This part carries a robot vacuum's suction fan and leads its air down to two exhaust rooms. Origin on the fan's axis, x forward, y left, z up from the mounting bosses.

- Bosses: (34, ±96.5) and (−27, −32), 6 mm across, each for a 2.9 mm thread-forming screw.
- Impeller: 55 mm across, disc from z 3, clockwise from above, 13,000 rpm, 6 L/s. A flat cover with the inlet closes the top at z 14.5.
- Motor below: 27.7 mm across, 6 mm spigot, two M2 threads at x ±8.5.
- Exhaust rooms, open at z 0. Left corners: (55.5, 84), (19, 37), (−15.5, 39), (−15.5, 49.5), (8, 88); the right is mirrored. Their walls are 1.8 mm thick. This part must roof them.
- Keep clear of two body posts at (−20, ±57), 13 mm across.
- Motor torque 6 mN m; clean air.
- 50,000 a year.

With an exhaust room on each side, two half-turn volutes suit better than one full turn. Each throat is about 12 x 12.5 mm. A single throat of the same total area would be 24 mm wide and would still have to feed both sides.

Each half turn has an inner radius of 36.7 mm about a centre shifted 7 mm, so the gap round the impeller grows from 2.2 to 16.2 mm. At 6 L/s the throats pass 20 m/s. Diffuser walls then lead to openings in the floor of about 525 and 440 mm², roughly three times the throats, where the air slows before turning down.

It is an ABS injection moulding: a 2 mm floor that also roofs both rooms, and drafted walls about 1.8 mm thick at the foot, with rounded roots. All walls stand straight up, so it needs no slides. Six posts take the cover's screws. The motor's screw heads are countersunk, clear of the impeller.

CAD program (FreeCAD, mm):

```python
"""Fan housing. The origin lies on the fan's axis, but z counts from the robot's datum: the mounting bosses end at Z_FAN, 26.5.
WELLS and EXHAUST are measured from the robot's centre, from which the fan's axis lies at x = FAN_X."""

import math
import FreeCAD as App
import Part
from FreeCAD import Vector

SIDES = (1, -1)  # left, right
DRAFT = 0.6
RIB = 1.8
PILOT_SMALL = 1.75
CLEAR_LARGE = 3.4
BOSS_SMALL = 4.4
BODY_R = 150
WELLS = [(-124, 57), (-36.5, 134), (101, 69)]  # screw wells on the left side
WELL_D = 8.6
EXHAUST = [(-48.5, 84), (-85, 37), (-119.5, 39), (-119.5, 49.5), (-96, 88)]
MOTOR_SCREW_R = 8.5
FAN_X = -104
Z_FAN = 26.5
Z_FAN_RIM = 41
VOLUTE_R, VOLUTE_SHIFT, VOLUTE_ANGLE = 38.5, 7, 115  # two half turns; the left one ends at that angle
DIFFUSERS = [[(-8, 47.5), (-2, 69), (24, 69), (24, 25.2)], [(8, -47.5), (18, -69), (-2, -69), (-16.5, -44), (-19, -28)]]  # walls from each throat round to the other half turn
OUTLETS = [[(0, 44), (-4, 50), (0.5, 66.5), (21.5, 66.5), (21.5, 44)], [(2, -40), (14.5, -66.5), (-1, -66.5), (-13.5, -45), (-13.5, -40)]]  # down to the exhaust rooms
FAN_MOUNTS, FAN_SCREWS = [(34, 96.5), (34, -96.5), (-27, -32)], [(25, 70), (25.5, 33), (-34, 31), (-30, -23), (19, -70), (34, -31)]

ORIGIN = Vector(0, 0, 0)
UP = Vector(0, 0, 1)


def polar(r, angle, centre=(0, 0)):
    return centre[0] + r * math.cos(math.radians(angle)), centre[1] + r * math.sin(math.radians(angle))


def bearing_to(a, b):
    return math.degrees(math.atan2(b[1] - a[1], b[0] - a[0]))


def both(points):
    """Points of the left side, then their mirror images."""
    return [(x, s * y) for s in SIDES for x, y in points]


def outline(points, radius=0):
    """A face through corners (x, y) or (x, y, corner radius)."""
    if sum(a[0] * b[1] - b[0] * a[1] for a, b in zip(points, points[1:] + points[:1])) < 0:
        points = points[::-1]
    corners = [Vector(p[0], p[1], 0) for p in points]
    edges, ends = [], []
    for k, (here, p) in enumerate(zip(corners, points)):
        r = p[2] if len(p) > 2 else radius
        back = (corners[k - 1] - here).normalize()
        on = (corners[(k + 1) % len(corners)] - here).normalize()
        half = back.getAngle(on) / 2
        a, b = (here + way * (r / math.tan(half)) for way in (back, on))
        arc = None
        if r:
            middle = here + (back + on).normalize() * (r / math.sin(half) - r)
            arc = Part.Arc(a, middle, b).toShape()
        ends.append((a, b, arc))
    for (_, b, arc), (a, _, _) in zip(ends, ends[1:] + ends[:1]):
        if arc:
            edges.append(arc)
        if (a - b).Length > 1e-6:
            edges.append(Part.makeLine(b, a))
    return Part.Face(Part.Wire(edges))


def bar(a, b, width):
    """A strip from a to b, with round ends."""
    a, b, r = Vector(a[0], a[1], 0), Vector(b[0], b[1], 0), width / 2
    way = (b - a).normalize()
    side = Vector(-way.y, way.x, 0) * r
    return Part.Face(Part.Wire([
        Part.makeLine(a - side, b - side),
        Part.Arc(b - side, b + way * r, b + side).toShape(),
        Part.makeLine(b + side, a + side),
        Part.Arc(a + side, a - way * r, a - side).toShape(),
    ]))


def prism(face, z0, z1):
    """The face drawn from z0 to z1."""
    return face.translated(Vector(0, 0, z0)).extrude(Vector(0, 0, z1 - z0))


def cone(at, d, z0, z1, draft=0):
    """A round post of diameter d at z0; a positive draft narrows it toward z1."""
    base, way, high = Vector(at[0], at[1], z0), Vector(0, 0, 1 if z1 > z0 else -1), abs(z1 - z0)
    if draft:
        return Part.makeCone(d / 2, d / 2 - taper(high, draft), high, base, way)
    return Part.makeCylinder(d / 2, high, base, way)


def taper(height, angle):
    """How far a face at that angle leans over that height."""
    return height * math.tan(math.radians(angle))


def boss(at, d, z0, z1, radius, start=0):
    """A drafted post of diameter d on a face at z0, with a fillet at its root."""
    r, sunk = d / 2, z0 - math.copysign(0.3, z1 - z0)
    return turned([(0, sunk), (r + radius, sunk), (r + radius, z0), (r, z0, radius), (r - taper(abs(z1 - z0), DRAFT), z1), (0, z1)], at, start)


def rib(a, b, thick, z0, z1, radius):
    """A drafted wall from a to b on a face at z0, with fillets at its root."""
    half = [(thick / 2 + radius, z0 - 0.3, 0), (thick / 2 + radius, z0, 0), (thick / 2, z0, radius), (thick / 2 - taper(z1 - z0, DRAFT), z1, 0)]
    profile = outline(half + [(-y, z, r) for y, z, r in half[::-1]])
    profile = profile.rotated(ORIGIN, Vector(1, 1, 1), 120)  # (x, y) to (y, z)
    wall = profile.extrude(Vector(math.dist(a, b), 0, 0))
    return wall.rotated(ORIGIN, UP, bearing_to(a, b)).translated(Vector(a[0], a[1], 0))


def turned(profile, at=(0, 0), start=0, angle=360):
    """A profile (r, z) revolved about a vertical axis."""
    face = outline(profile).rotated(ORIGIN, Vector(1, 0, 0), 90)
    solid = face.revolve(ORIGIN, UP, angle)
    return solid.rotated(ORIGIN, UP, start).translated(Vector(at[0], at[1], 0))


def pilots(points, d, z, depth):
    """Cored holes for thread-forming screws, from a face at z; a negative depth goes down."""
    return [cone(p, d + 0.08, z, z + depth, DRAFT) for p in points]


def countersinks(points, z, way):
    """Seats for 2 mm countersunk screws in a face at z that looks along way."""
    return [turned([(0, z + way), (2.05, z + way), (2.05, z), (1.15, z - 0.9 * way), (1.15, z - 3 * way), (0, z - 3 * way)], p) for p in points]


def exhaust_outline(grown):
    return outline(EXHAUST, 3).makeOffset2D(grown)


def motor_screws(at, turn):
    return [polar(MOTOR_SCREW_R, turn + a, at) for a in (0, 180)]


FAN_WALL = 1.7
Z_FAN_FLOOR = Z_FAN + 2
VOLUTE_TURNS = (VOLUTE_ANGLE, VOLUTE_ANGLE + 180)


def diffuser_lines():
    return [[polar(VOLUTE_SHIFT + VOLUTE_R - FAN_WALL / 2, a), *wall] for a, wall in zip(VOLUTE_TURNS, DIFFUSERS)]


def fan_plan():
    """Both half turns of the volute and both diffusers, as high as the housing."""
    half = Part.makeCylinder(VOLUTE_R + 0.3, Z_FAN_RIM - Z_FAN, Vector(VOLUTE_SHIFT, 0, Z_FAN), UP, 180)
    halves = [half.rotated(ORIGIN, UP, a) for a in VOLUTE_TURNS]
    return halves + [prism(outline([(0, 0), *line]).makeOffset2D(FAN_WALL / 2 + 0.35), Z_FAN, Z_FAN_RIM) for line in diffuser_lines()]


root, inner, outer = FAN_WALL / 2, VOLUTE_R - FAN_WALL - 0.1, VOLUTE_R + 0.05
wall = [(inner, Z_FAN_FLOOR, root), (inner - root, Z_FAN_FLOOR), (inner - root, Z_FAN + 1), (outer + root, Z_FAN + 1), (outer + root, Z_FAN_FLOOR), (outer, Z_FAN_FLOOR, root), (outer - 0.15, Z_FAN_RIM), (inner + 0.15, Z_FAN_RIM)]

room = prism(exhaust_outline(RIB).translated(Vector(-FAN_X, 0, 0)), Z_FAN, Z_FAN_RIM)  # roofs of the exhaust rooms
plan = room.fuse([room.mirror(ORIGIN, Vector(0, 1, 0))] + fan_plan() + [prism(bar((x, 0.7 * y), (x, y), 8), Z_FAN, Z_FAN_RIM) for x, y in FAN_MOUNTS])
plan = plan.removeSplitter()
plan = plan.cut([cone(p, WELL_D + 5.4, Z_FAN, Z_FAN_RIM) for p in both([(WELLS[0][0] - FAN_X, WELLS[0][1])])]).removeSplitter()

housing = Part.makeBox(2 * BODY_R, 2 * BODY_R, Z_FAN_FLOOR - Z_FAN, Vector(-BODY_R, -BODY_R, Z_FAN))
housing = housing.fuse([turned(wall, polar(VOLUTE_SHIFT, a), a, 180) for a in VOLUTE_TURNS]).removeSplitter()
for line in diffuser_lines():
    housing = housing.fuse([rib(a, b, FAN_WALL + 0.1, Z_FAN_FLOOR, Z_FAN_RIM, root) for a, b in zip(line, line[1:])]).removeSplitter()
    # the seam of each post lies inside the wall that leaves it
    housing = housing.fuse([boss(a, FAN_WALL + 0.5, Z_FAN_FLOOR, Z_FAN_RIM, root / 2, bearing_to(a, b)) for a, b in zip(line, line[1:])]).removeSplitter()
housing = housing.common(plan).removeSplitter()

# screw posts, their seams turned into the walls beside them
posts = [cone((x, y), BOSS_SMALL + 0.2, Z_FAN, Z_FAN_RIM, DRAFT).rotated(Vector(x, y, 0), UP, bearing_to((x, y), (0, y / 2))) for x, y in FAN_SCREWS]
housing = housing.fuse(posts).removeSplitter()
housing = housing.cut([prism(outline(corners, 1.5), Z_FAN, Z_FAN_FLOOR) for corners in OUTLETS])
housing = housing.cut(pilots(FAN_SCREWS, PILOT_SMALL, Z_FAN_RIM, -10))
housing = housing.cut([cone(p, CLEAR_LARGE, Z_FAN, Z_FAN_FLOOR) for p in FAN_MOUNTS])
housing = housing.cut(cone((0, 0), 6.1, Z_FAN, Z_FAN_FLOOR))
housing = housing.cut(countersinks(motor_screws((0, 0), 0), Z_FAN_FLOOR, 1))

result = housing.removeSplitter()
Part.show(result)
```
